This case holds the first gear stage of a robot's wrist drive, in its own oil, on a pad inside the forearm. Datum: the motor's axis, at the rear face, where a 6 mm motor plate closes the case.

- The pad lies 33.1 mm to the left of the axis, looking forward. It has two M5 threads 11 and 29 mm forward and 38.7 mm below the axis, and two 4 mm pins 20 mm forward, 26.7 below and 15.3 above.
- The motor's pinion is 20 mm over its teeth and reaches 19 mm in, and the head of its end screw 22.8 mm.
- The driven shaft lies 22.8 mm above the axis and 3 mm nearer the pad. It carries a 30 mm wheel with its teeth 9 to 18 mm in, an 8 x 19 x 6 bearing 28 to 34 mm in, which must float, and a 10 x 16 x 4 lip seal in front.
- Four M4 motor screws on a 70 mm circle and two 4 mm pins, 25.5 mm to each side and 16 below, hold the plate.

A cover leaves 67 mm above the pad. The forearm's side wall stands 43.3 mm above the axis, and the next motor begins 41 mm forward. Peak output is 3 N·m. 3,000 a year.

Both shafts need one accurate block, so the gear room, bearing seat and foot are a single A356 sand casting, bored from the rear in one set-up. It is 39.5 mm long.

The wheel runs in a 32 mm bore, 1 mm clear, and the pinion in a 23 mm bore. The bores overlap where the teeth meet, so hardly any oil is needed. The bearing's 19 mm seat is 0.5 mm deeper than the bearing takes up, which lets it float. The seal sits in a 16 mm bore from the front.

The foot is 8 mm thick. Its pins locate it, and two M5 on one edge hold it, where a driver can reach past the body. The worst way round, 3 N·m pries over the 8 mm from screws to edge: 3 / 0.008 = 375 N, shared by two screws.

The body stands 63 mm high. Filling and draining plugs, both M6, enter from that outer side, which is open once the cover is off. On rough cast skin their seals would leak, so each hole starts from a spot face 16 mm across and 1.5 mm deep.

CAD program (CadQuery, mm):

```python
"""Gear case.

Drawn in the forearm's coordinates: x forward, y toward the pad, z up. The brief's datum lies at (317, -62.1, 6.7).
"""

import math
import cadquery as cq

PITCH = {4: 0.7, 6: 1}  # ISO 261
CLEARANCE = {5: 5.5}  # ISO 273
SPOT_FACE, SPOT_DEPTH = 16, 1.5  # a plug seals on a face sunk in the cast skin
LEAD_IN = 0.5
PARTITION = (-28, -24)
WRIST_MESH_ANGLE = math.radians(30)
WRIST_CENTRES = 1 * (18 + 28) / 2
PINION_STAGGER = 3  # the driven shaft lies so much nearer the pad than the motor's axis
MOTOR_LINE, MESH_RISE = -82 + WRIST_CENTRES * math.cos(WRIST_MESH_ANGLE), WRIST_CENTRES * math.sin(WRIST_MESH_ANGLE)
SHAFT_LINE = (MOTOR_LINE + PINION_STAGGER, MESH_RISE + 18)
MOTOR_HEIGHT = SHAFT_LINE[1] - math.sqrt(WRIST_CENTRES**2 - PINION_STAGGER**2)
GEAR_CASE_SPAN, GEAR_CASE_FOOT = (317, 356.5), PARTITION[0] - 1
FOOT_THICKNESS = 8
GEAR_CASE = [(MOTOR_LINE + u, MOTOR_HEIGHT + v, r) for u, v, r in [(-30, -30, 5), (30, -30, 5), (30, 30, 5), (14, 42, 12), (-7, 42, 12), (-17, 30, 3), (-30, 30, 5)]]
GEAR_CASE_BOLTS = [(328, -32), (346, -32)]
GEAR_CASE_FOOT_DOWELS = [(337, GEAR_CASE_FOOT, z) for z in (-20, 22)]
GEAR_CASE_DOWELS = [(GEAR_CASE_SPAN[0], MOTOR_LINE + u, MOTOR_HEIGHT - 16) for u in (-25.5, 25.5)]
GEAR_CASE_PLUGS, GEAR_CASE_OIL_HOLE = [(335, MOTOR_LINE - 30 + SPOT_DEPTH, z) for z in (3, 22)], 23  # inlet and outlet
BOLT_OFFSET = 70 / 2 * math.cos(math.radians(45))
J5_MOTOR_BOLTS = [(GEAR_CASE_SPAN[0], MOTOR_LINE + u, MOTOR_HEIGHT + v) for u in (-BOLT_OFFSET, BOLT_OFFSET) for v in (-BOLT_OFFSET, BOLT_OFFSET)]


def sink(body, points, way, profile):
    """Holes of one profile (diameter, height over the point)."""
    outline = [(0, profile[0][1]), *[(d / 2, z) for d, z in profile if d], (0, profile[-1][1])]
    tool = cq.Workplane("XZ").polyline(outline).close().revolve(360, (0, 0, 0), (0, 1, 0)).val()
    for p in points:
        place = cq.Location(cq.Plane(origin=p, normal=way))
        body = body.cut(cq.Workplane(obj=tool.moved(place)))
    return body


def tapped(body, points, way, size, thread, deep):
    """Tapped holes, with the core hole drilled on to its own depth."""
    core = round(size - PITCH[size] + 0.01, 1)
    return sink(body, points, way, [(size, 0), (size, -thread), (core, -thread), (core, -deep), (0, -deep - 0.18 * core)])


def reamed(body, points, way, size=4, depth=5):
    """Dowel holes in a face that looks along way."""
    return sink(body, points, way, [(size, 0), (size, -depth), (size - 0.2, -depth), (size - 0.2, -depth - 1), (0, -depth - 1 - 0.18 * (size - 0.2))])


# Housing
case = (
    cq.Workplane("YZ", origin=(GEAR_CASE_SPAN[0], 0, 0))
    .polyline([(y, z) for y, z, _ in GEAR_CASE])
    .close()
    .extrude(GEAR_CASE_SPAN[1] - GEAR_CASE_SPAN[0])
)
for y, z, radius in GEAR_CASE:
    case = case.edges(cq.selectors.NearestToPointSelector((sum(GEAR_CASE_SPAN) / 2, y, z))).fillet(radius)

# Foot, with its clearance holes
foot = (
    cq.Workplane("XZ", origin=(0, GEAR_CASE_FOOT, 0))
    .polyline([(GEAR_CASE_SPAN[0], -40), (GEAR_CASE_SPAN[1], -40), (GEAR_CASE_SPAN[1], 28), (GEAR_CASE_SPAN[0], 28)])
    .close()
    .pushPoints(GEAR_CASE_BOLTS)
    .circle(CLEARANCE[5] / 2)
    .extrude(FOOT_THICKNESS)
    .edges("|Y and <Z")
    .fillet(6)
)
case = case.union(foot)

# Bearing, motor and seal seats
case = sink(case, [(GEAR_CASE_SPAN[0], *SHAFT_LINE)], (-1, 0, 0), [
    (32 + 2 * LEAD_IN, 0), (32, -LEAD_IN), (32, -24),
    (19 + 2 * LEAD_IN, -24), (19, -24 - LEAD_IN), (19, -34.5),  # this bearing floats by 0.5
    (14, -34.5), (14, -37),
])
case = sink(case, [(GEAR_CASE_SPAN[0], MOTOR_LINE, MOTOR_HEIGHT)], (-1, 0, 0), [(23 + 2 * LEAD_IN, 0), (23, -LEAD_IN), (23, -25)])
case = sink(case, [(GEAR_CASE_SPAN[1], *SHAFT_LINE)], (1, 0, 0), [(16 + 2 * LEAD_IN, 0), (16, -LEAD_IN), (16, -4)])

# Motor screws
motor_thread = 20 - 12 + 2.5 * PITCH[4]
case = tapped(case, J5_MOTOR_BOLTS, (-1, 0, 0), 4, motor_thread, motor_thread + 2 * PITCH[4])

# Sealing faces and tapped holes for screw plugs, drilled on into the gear room
case = sink(case, GEAR_CASE_PLUGS, (0, -1, 0), [(SPOT_FACE, 0), (SPOT_FACE, 2 * SPOT_DEPTH)])
case = tapped(case, GEAR_CASE_PLUGS, (0, -1, 0), 6, 6 + 2.5 * PITCH[6], GEAR_CASE_OIL_HOLE)

# Dowel holes
case = reamed(case, GEAR_CASE_DOWELS, (-1, 0, 0))
case = reamed(case, GEAR_CASE_FOOT_DOWELS, (0, 1, 0))

result = case
```
